The lower half of a shipping box for 25 upright wafers carries their cassette, takes the cover and stacks on the box below; 100,000 are needed a year (mm, heights from the table, x and y from the middle). The cassette's rails span |y| 31 to 34 and x -70.7 to 71.65, undersides at 6.5, with a 45° V notch 8 wide at x = 0; its end is open to 32 above them at +x but only to 5 at -x, and it presses down with 42 N and may seat one way round only. The cover's ledge rests at 63.5 with a groove 1.4 wide, 159.1 x 140.9 outside, and its hand-pulled latches, 65 wide on the long sides, have 16 mm windows at x = ±16 with sills at 58.25, against 38 N of lift; the pads below start at |x| 61.3, |y| 41.5 and stand 3.5 proud.

I mould the tub in natural PP with 1.6 mm walls. Eight cross ribs carry the rails at about 5 N each, and their shoulders leave 0.3 mm sideways. A taller rib enters each notch, and square stops take lengthwise knocks.

One end rib rises to 20 mm. It passes into the cassette's open end, but the closed end lands on it and stays 8.5 mm high, which is easy to notice.

The rim is 1.3 mm thick at the top to enter the groove. Its four catches are 15 mm wide and grip 0.75 mm: 38 / (4 x 15 x 0.75) = 0.84 MPa. Their undersides start at 58.5 mm, 0.25 mm above the sills, so the latches can click in. A pocket under each pair lets fingertips behind the latch, and one side slide forms pocket and catches together.

The feet step up 3.2 mm over the pads below, with spurs between the pads. The dished floor stays 3.6 mm off the table, which keeps the gate clear of it.

The part in FreeCAD (millimetres):

```python
"""Base. The tub with its feet, rail channels, band, rim and catches."""

import math
import FreeCAD as App
import Part
from FreeCAD import Vector

WALL = 1.6
DRAFT = 0.6  # on ribs and other faces that must stay nearly upright
CORNER, ROUND, COVE = 4, 2.4, 0.8  # upright corners, outside edges and inside edges of the shells
DIMPLE_BALL, DIMPLE_DEPTH = 15.875, 0.6  # gate dimples of base and cover
SLOTS, PITCH, FIRST_SLOT = 25, 4.76, 14.53
SLOT_X = [(k - (SLOTS - 1) / 2) * PITCH for k in range(SLOTS)]
SKIRT_X = 81.4
SKIRT_Y = 72.3
SKIRT_R = 7.5
SKIRT_DRAFT = 1
SEAM_PLAY, SEAM_DRAFT, SEAM_LEAD = 0.25, 2.5, 0.3  # the skirt's inside tapers from this play at its edge to none at the rim's top
SEAT_Z = 63.5  # the rim is carried up to the cover's ledge
CATCH_X = 16
CATCH_W = 15
SILL_DROP = 5
CATCH_GRIP, CATCH_DRAW, CATCH_RAMP = 0.75, 8, 30  # the catch's underside slopes, so that the latch slides on and off it under load
TUB_X, TUB_Y, TUB_DRAFT = 76.5, 69.2, 2.5
BAND_X, BAND_Y, BAND_Z0, BAND_Z1, BEAD = 80.7, 71.6, 32.5, 48.5, 1.6
RIM_T = 1.3
RECESS_X, RECESS_DRAFT, RECESS_Y, SLOPE_Z0, SLOPE_Z1 = 35.5, 2, 64, 10, 30
POCKET_X, POCKET_Z, POST_Z = 33.5, 37, 54
CHANNEL_Y0, CHANNEL_Y1, CHANNEL_DRAFT, FLOOR_Z = 29.2, 38.7, 6, 6.8
DISH_X, DISH_R, DISH_Z = 65, 100, 3.6
STEP_X, STEP_Z = 60.3, 3.2
RIB_X, RIB_T, RAIL_Z = (-62, -32, 32, 62), 1.2, 6.5
KEY_T, KEY_Z, RAIL_PLAY = 2, 9.3, 0.3  # key rib in the rail's notch, and play at the other ribs' shoulders
GUIDE_Y, GUIDE_Z, STOP_Y = 40, 12.4, 33.2  # where the shoulders' ramps end, and the rails' end stops
WAY_X, WAY_Z = 66, 20  # rib in the cassette's open end
SPUR_X, SPUR_PLAY = 66, 0.9  # spurs under the steps
PAD_Y = 41.5
PAD_DRAFT = 5
END_X = SLOT_X[-1] + FIRST_SLOT
RAIL_Y, RAIL_T = 30.8, 3.2
PLATE_Z = 94
RIM_X, RIM_Y, RIM_R = (size - WALL - SEAM_PLAY for size in (SKIRT_X, SKIRT_Y, SKIRT_R))
CATCH_Z, SILL_Y = SEAT_Z - SILL_DROP, RIM_Y + SILL_DROP * math.tan(math.radians(SEAM_DRAFT))
POCKET_TOP = CATCH_Z - 0.2
FAR = 100  # past every piece


def lean(height, angle):
    return height * math.tan(math.radians(angle))


def slab(x, y, z0, z1, draft, corner=0, at=(0, 0)):
    """A block of half sizes x, y at z0 that narrows by its draft on the way to z1."""
    height = abs(z1 - z0)
    x1, y1 = x - lean(height, draft), y - lean(height, draft)
    # The wedge narrows along its Y, which is then turned up or down
    block = Part.makeWedge(-x, 0, -y, -y1, -x1, x, height, y, y1, x1)
    block.Placement = App.Placement(Vector(at[0], at[1], z0), App.Rotation(Vector(1, 0, 0), 90 if z1 > z0 else -90))
    if corner:
        block = block.makeFillet(corner, [e for e in block.Edges if e.BoundBox.ZLength > 0.1])
    return block


def prism(points, plane="YZ", reach=FAR):
    """A polygon drawn out to both sides of its plane; a third number rounds that corner."""
    if plane == "YZ":
        across = Vector(1, 0, 0)
        corners = [Vector(0, p[0], p[1]) for p in points]
    else:
        across = Vector(0, 1, 0)
        corners = [Vector(p[0], 0, p[1]) for p in points]
    outline = [corner - across * reach for corner in corners]
    bar = Part.Face(Part.makePolygon(outline + outline[:1])).extrude(across * (2 * reach))
    for p, corner in zip(points, corners):
        if len(p) == 3:
            bar = bar.makeFillet(p[2], [e for e in bar.Edges if e.CenterOfMass.distanceToPoint(corner) < 0.01])
    return bar


def barrel(radius, z, reach=FAR):
    """A cylinder along X, its seam on the side that no piece uses."""
    return Part.makeCylinder(radius, 2 * reach, Vector(-reach, 0, z), Vector(1, 0, 0))


def both_sides(part):
    return [part, part.mirror(Vector(0, 0, 0), Vector(0, 1, 0))]


def sharp_edges(part, convex):
    """The edges at which two faces meet at an outside (or inside) angle."""
    found = []
    for edge in part.Edges:
        faces = part.ancestorsOfType(edge, Part.Face)
        if len(faces) == 2:
            middle = edge.valueAt(edge.getParameterByLength(edge.Length / 2))
            a, b = (face.normalAt(*face.Surface.parameter(middle)) for face in faces)
            if a.getAngle(b) > math.radians(10) and part.isInside(middle + (a - b).normalize() * 0.05, 1e-6, False) != convex:
                found.append(edge)
    return found


def dimple(z, up, inset):
    """The dimple in which the sprue is cut off, sunk into a face at z that looks up (1) or down (-1)."""
    centre = Vector(0, 0, z + up * (DIMPLE_BALL / 2 - DIMPLE_DEPTH))
    return Part.makeSphere(DIMPLE_BALL / 2 + inset, centre, Vector(0, -1, 0), -90, 90, 360)


def recess(inset, top):
    """The hollow between two feet: up the rail channel, along the slope and up behind the latch."""
    y0, y1 = CHANNEL_Y1 - inset, RECESS_Y - inset
    z0, z1 = SLOPE_Z0 + inset / 2, SLOPE_Z1 + inset / 2
    hollow = prism([(y0, 0), (y0 + lean(z0, TUB_DRAFT), z0, CORNER + inset), (y1, z1, CORNER - inset), (y1 + lean(top - z1, 1), top), (FAR, top), (FAR, 0)])
    hollow = hollow.common(slab(RECESS_X + inset, 2 * FAR, 0, SEAT_Z, RECESS_DRAFT)).removeSplitter()
    edges = [e for e in sharp_edges(hollow, True) if 1 < e.CenterOfMass.z < top - 0.1 and e.CenterOfMass.y < TUB_Y]
    return hollow.makeFillet(COVE + inset, edges)


def tub(inset):
    """The base below its band: the outside, or with an inset of one wall the room in it."""
    form = slab(TUB_X - inset, TUB_Y - inset, BAND_Z0 + WALL, inset, TUB_DRAFT, CORNER - inset)
    form = form.cut(both_sides(recess(inset, BAND_Z0 + WALL)))
    form = form.cut(slab(FAR, CHANNEL_Y0 + inset, 0, FLOOR_Z + inset, CHANNEL_DRAFT))
    # Steps in the feet take the stacking pads of the box below
    for at in ((-FAR, -FAR), (-FAR, FAR), (FAR, -FAR), (FAR, FAR)):
        form = form.cut(slab(FAR - STEP_X + inset, FAR - CHANNEL_Y1 + 1 + inset, 0, STEP_Z + inset, PAD_DRAFT, at=at))
    form = form.removeSplitter()
    form = form.makeFillet(COVE + inset, sharp_edges(form, False))
    form = form.makeFillet(ROUND - inset, [e for e in sharp_edges(form, True) if e.CenterOfMass.z < BAND_Z0])
    dish = barrel(DISH_R - inset, DISH_Z + DISH_R).common(slab(DISH_X - inset, CHANNEL_Y0 - 2, FLOOR_Z + inset + 0.5, 0, 15))
    form = form.fuse(dish).removeSplitter()
    return form.cut(dimple(DISH_Z, -1, inset))


def rounded_rectangle(x, y, radius, z):
    """An outline of half sizes x, y at height z."""
    arcs = []
    for k, (way_x, way_y) in enumerate(((1, 1), (-1, 1), (-1, -1), (1, -1))):
        centre = Vector(way_x * (x - radius), way_y * (y - radius), z)
        arcs.append(Part.makeCircle(radius, centre, Vector(0, 0, 1), 90 * k, 90 * k + 90))
    edges = []
    for k, arc in enumerate(arcs):
        following = arcs[(k + 1) % 4]
        edges += [arc, Part.makeLine(arc.valueAt(arc.LastParameter), following.valueAt(following.FirstParameter))]
    return Part.Wire(edges)


def finger_pocket():
    """The pocket behind the latch; its roof runs out under the catches."""
    half_z, depth = (POCKET_TOP - POCKET_Z) / 2, SKIRT_Y + 0.5 - RECESS_Y
    inward = lean(depth, DRAFT)
    pocket = Part.makeLoft([
        rounded_rectangle(POCKET_X, half_z, 1.5, 0),
        rounded_rectangle(POCKET_X - inward, half_z - inward, 1.5 - inward, depth),
    ], True, True)
    pocket.Placement = App.Placement(Vector(0, SKIRT_Y + 1, (POCKET_Z + POCKET_TOP) / 2), App.Rotation(Vector(1, 0, 0), 90))
    return pocket


def rib(outline, plane, offset, thick=RIB_T):
    """An upright rib in the base with draft, set off from the middle across its plane."""
    half, at = ((thick / 2, FAR), (offset, 0)) if plane == "YZ" else ((FAR, thick / 2), (0, offset))
    return prism(outline, plane).common(slab(*half, 0, WAY_Z + 1, DRAFT, at=at))


def cassette_ribs():
    """All that locates the cassette in the base."""
    # Cross ribs carry the rails and lead them in by a ramped shoulder; the taller middle one enters their notches
    y0, guide = CHANNEL_Y0 + 0.4, RAIL_Y + RAIL_T + RAIL_PLAY
    bed = [(y0, 1), (GUIDE_Y, 1), (GUIDE_Y - 0.2, GUIDE_Z), (guide + 0.05, RAIL_Z + 1.2), (guide, RAIL_Z), (y0, RAIL_Z)]
    ribs = [rib(bed, "YZ", x) for x in RIB_X] + [rib([(y0, 1), (GUIDE_Y, 1), (GUIDE_Y, KEY_Z), (y0 + 0.1, KEY_Z)], "YZ", 0, KEY_T)]
    # Square stops at both ends of the rails take knocks along the box
    for way, x in ((1, END_X + RAIL_PLAY), (-1, end_x(0) - RAIL_PLAY)):
        ribs.append(rib([(x - way * 0.1, 1), (x + way * 0.05, KEY_Z), (way * TUB_X, GUIDE_Z + 4), (way * TUB_X, 1)], "XZ", STOP_Y))
    # One rib enters the cassette's open end: turned round, the cassette lands on it with its closed end
    one_way = rib([(WAY_X, FLOOR_Z), (WAY_X + 0.5, WAY_Z, 1), (TUB_X, WAY_Z), (TUB_X, FLOOR_Z)], "XZ", 0)
    return [one_way, *(side for one in ribs for side in both_sides(one))]


def end_x(z):
    """The outer face of the cassette's closed end, z from its rails' undersides, with draft both ways from the wall's top edge."""
    return -END_X + lean(abs(PLATE_Z - z), DRAFT)


spread = lean(SEAT_Z - BAND_Z1, SKIRT_DRAFT)
root, tip, under = RIM_Y - 0.1, SILL_Y + CATCH_GRIP, CATCH_Z + lean(CATCH_GRIP, CATCH_DRAW)
catch = prism([(root, CATCH_Z - lean(SILL_Y - root, CATCH_DRAW)), (tip, under), (tip, under + 0.4), (root, under + 0.4 + lean(tip - root, 90 - CATCH_RAMP))], reach=CATCH_W / 2)
spur = prism([(CHANNEL_Y1 - 4, 0.5), (PAD_Y - SPUR_PLAY - 0.3, 0.5, 1), (PAD_Y - SPUR_PLAY, STEP_Z + 1), (CHANNEL_Y1 - 4, STEP_Z + 1)])
spur = spur.common(slab(RIB_T / 2, FAR, STEP_Z + 1, 0, DRAFT))

room = slab(RIM_X - RIM_T, RIM_Y - RIM_T, SEAT_Z, BAND_Z0 + WALL, DRAFT, RIM_R - RIM_T)
room = room.cut(both_sides(recess(WALL, POCKET_TOP + WALL)))
room = room.fuse(tub(WALL)).removeSplitter()
room = room.cut(cassette_ribs())

bead = slab(SKIRT_X, SKIRT_Y, BAND_Z1 - BEAD, BAND_Z1, 0, SKIRT_R)
bead = bead.makeFillet(BEAD / 2 - 0.1, sharp_edges(bead, True))

base = slab(BAND_X, BAND_Y, BAND_Z1 - BEAD / 2, BAND_Z0, TUB_DRAFT, SKIRT_R - 0.5)
base = base.makeFillet(WALL - 0.4, [e for e in base.Edges if e.BoundBox.ZMax < BAND_Z0 + 0.01])
# The band runs on as a lip in front of each recess
base = base.cut(both_sides(recess(0, POCKET_Z - WALL).common(slab(FAR, TUB_Y, BAND_Z0, SEAT_Z, TUB_DRAFT))))
base = base.fuse([tub(0), bead, slab(RIM_X + spread, RIM_Y + spread, BAND_Z1, SEAT_Z, SKIRT_DRAFT, RIM_R + spread)]).removeSplitter()
base = base.makeChamfer(SEAM_LEAD, [e for e in base.Edges if e.BoundBox.ZMin > SEAT_Z - 0.01])
# A post on either side of each finger pocket stands flush with the bead
post_x = POCKET_X + WALL / 2
base = base.fuse([
    slab(WALL / 2 + 0.4, SKIRT_Y + 0.1, BAND_Z1 - BEAD / 2, z, SKIRT_DRAFT, 0.6, at=(x, 0))
    for x in (-post_x, post_x)
    for z in (POCKET_Z - WALL, POST_Z)
]).removeSplitter()
# Two ramped catches on the rim over each finger pocket
base = base.fuse([side.translated(Vector(x, 0, 0)) for side in both_sides(catch) for x in (-CATCH_X, CATCH_X)]).removeSplitter()
# Spurs under the steps stand between the pads of the box below
base = base.fuse([side.translated(Vector(x, 0, 0)) for side in both_sides(spur) for x in (-SPUR_X, SPUR_X)]).removeSplitter()
pocket = finger_pocket()
base = base.cut([room, pocket, pocket.rotated(Vector(0, 0, 0), Vector(0, 0, 1), 180)]).removeSplitter()

result = base
Part.show(result)
```
